A clampstick lifts an insulating cover by a handle on either wall. Design that handle, one shape for both walls, 4,000 a year. Measure from the centre of its seat on the wall.

Requirements:
- The seat is flat, on a 3 mm plastic wall with four 4.5 mm holes on a 56 × 32 mm grid.
- Nylon M4 × 10 cap screws enter from the handle's side. Their heads are 7 mm across and 4 mm high and must not stand proud. The nuts behind the wall are 3.2 mm high.
- The stick's hook needs an eye of 19 mm or more, with its axis parallel to the wall and to the grid's short side.
- The stick's head, up to 38 mm across, is drawn against the handle and must not swing, whether it comes from either end or from straight out.
- 100 N at the eye, in any direction.
- No metal; outdoors, down to −25 °C.

The hook alone would let the cover swing, so the 25 mm ring carries three arms, each with a scallop of 20 mm radius. The 38 mm head seats between two points from either end or from outside.

HDPE insulates and stays tough in the cold. At 4,000 a year injection moulding pays, and it asks for even sections: 4 mm webs and gussets, 1° of draft, a cored foot and a parting plane through the ring's middle.

The worst load is 100 N across the ring at the outer side of the bore, 52.5 mm off the wall. Four gussets spread from the 14 mm thick ring to the foot. At the neck's top they see 100 × 26 / 510 = 5 MPa. The foot is 46 mm wide, so two screws share 100 × 52.5 / 39 = 135 N.

The screws seat 2.6 mm above the wall. With wall and nut that takes 8.8 of their 10 mm. The heads end 6.6 mm above the wall. The draft lowers the foot's face from 7 mm at its middle to 6.7 mm at the screws, so the heads lie only 0.1 mm below it.

The model, in build123d:

```python
"""Adapter."""

from math import sqrt
from build123d import *

WALL = 3  # the rim and the cross of ribs under the foot
FOOT_L, FOOT_W, FOOT_H, FOOT_R = 70, 46, 7, 8
PLINTH_L, PLINTH_H = 42, 10
SCREW_GRID, COUNTERBORE = (56, 32), 7.5
SCREW_HOLE, SCREW_SEAT, BOSS_W = 4.5, 2.6, 10
RING_Z, RING_BORE, RING_D = 40, 25, 31
ARM_W, ARM_REACH = 33, 29
SCALLOP_R, SCALLOP_DEPTH = 20, 7
ARM_T, WEB = 14, 4
RIM, DRAFT = 2.5, 1
GUSSETS = ((5, 21), (14, 12))  # place along the foot, reach across it
UP = (Align.CENTER, Align.CENTER, Align.MIN)


def mirrored(*half):
    """A symmetric outline from its right half."""
    return [*half, *[(-u, v) for u, v in reversed(half) if u]]


def arms(inset):
    """Three scalloped arms, mitred toward the ring."""
    half, root = ARM_W / 2 - inset, sqrt(2) * (inset - RIM / 2)
    with BuildSketch() as star:
        with PolarLocations(0, 3, start_angle=-90, angular_range=270):
            Polygon(*mirrored((0, root), (half, half + root), (half, ARM_REACH)), align=None)
        with PolarLocations(ARM_REACH - SCALLOP_DEPTH + SCALLOP_R, 3, angular_range=270):
            Circle(SCALLOP_R + inset, mode=Mode.SUBTRACT)
    return star.sketch


def half_star():
    """One side of the ring and its arms, with raised rims round thin webs."""
    with BuildPart() as star:
        extrude(arms(0), ARM_T / 2, taper=DRAFT)
        with BuildSketch() as ring:
            with Locations(Rot(0, 0, -90)):
                Circle(RING_D / 2)
        extrude(amount=ARM_T / 2, taper=DRAFT)
        with BuildSketch(Plane.XY.offset(ARM_T / 2)) as webs:
            add(arms(RIM))
            add(ring.sketch, mode=Mode.SUBTRACT)
            Rectangle(RING_D - 1, RING_Z, align=(Align.CENTER, Align.MAX), mode=Mode.SUBTRACT)  # the outer gussets run on into the ring
            fillet(webs.vertices(), 0.5)
        extrude(amount=(WEB - ARM_T) / 2, taper=DRAFT, mode=Mode.SUBTRACT)
        Cone(RING_BORE / 2, RING_BORE / 2 + 0.5, ARM_T / 2, align=UP, mode=Mode.SUBTRACT)
    return star.part


def foot_cores():
    with BuildPart() as cores:  # four hollows under the foot, which leave a rim, a cross of ribs and a pad under each screw
        for length, width, height in ((PLINTH_L - RIM, FOOT_W - 2 * WALL, PLINTH_H), (FOOT_L - 2 * WALL, SCREW_GRID[1] - BOSS_W, FOOT_H)):
            with BuildSketch():
                RectangleRounded(length, width, WEB / 2)
                with PolarLocations(0, 2, angular_range=180):
                    Rectangle(FOOT_L, WALL, mode=Mode.SUBTRACT)
            extrude(amount=height - WEB, taper=DRAFT)
        fillet(cores.edges() - cores.edges().group_by(Axis.Z)[0], 0.8)
    return cores.part


def core_pins(d, z):
    """Four holes that widen from the screws' seats to the foot's face at z."""
    with BuildPart() as pins:
        with BuildSketch(Plane.XY.offset(z)):
            with GridLocations(*SCREW_GRID, 2, 2):
                Circle(d / 2)
        extrude(amount=SCREW_SEAT - z, taper=DRAFT)
    return pins.part


def adapter_body():
    """The foot stands on z = 0, and the mould parts in the ring's middle plane."""
    neck_top = RING_Z - RING_BORE / 2 - 1
    with BuildPart() as adapter:
        with BuildSketch(Plane.XZ):
            Polygon(*mirrored((FOOT_L / 2, -1), (FOOT_L / 2, FOOT_H), (PLINTH_L / 2 + 1, FOOT_H), (PLINTH_L / 2, PLINTH_H)), align=None)
        extrude(amount=FOOT_W / 2, taper=DRAFT)
        ends = adapter.faces().sort_by(Axis.Y)[0].edges().sort_by(Axis.X)
        fillet([ends[0], ends[-1]], FOOT_R)
        split(bisect_by=Plane.XY)
        for x, reach in GUSSETS:
            with BuildPart():
                with BuildSketch(Plane.XZ):
                    with Locations((-x, FOOT_H), (x, FOOT_H)):
                        Rectangle(WEB, neck_top - FOOT_H, align=(Align.CENTER, Align.MIN))
                extrude(amount=FOOT_W / 2, taper=DRAFT)
                with BuildSketch(Plane.YZ):
                    Polygon(*mirrored((reach, 0), (reach, PLINTH_H + 1), (ARM_T / 2, neck_top + 0.5)), align=None)
                extrude(amount=FOOT_L, both=True, mode=Mode.INTERSECT)
        with BuildSketch(Plane.XZ):
            with Locations((0, FOOT_H)):
                Rectangle(2 * GUSSETS[-1][0], neck_top - FOOT_H, align=(Align.CENTER, Align.MIN))
        extrude(amount=WEB / 2)
        with Locations(Plane.XZ.shift_origin((0, 0, RING_Z))):
            add(half_star())
        mirror(about=Plane.XZ)
        roots = adapter.edges().filter_by_position(Axis.Z, PLINTH_H - 0.5, PLINTH_H).filter_by_position(Axis.X, -ARM_W / 2, ARM_W / 2)
        fillet(roots.sort_by(Axis.Y)[1:-1], 1)
    return adapter.part


with BuildPart() as adapter:
    add(adapter_body())
    add([foot_cores(), core_pins(SCREW_HOLE, 0), core_pins(COUNTERBORE, FOOT_H)], mode=Mode.SUBTRACT)

result = adapter.part
```
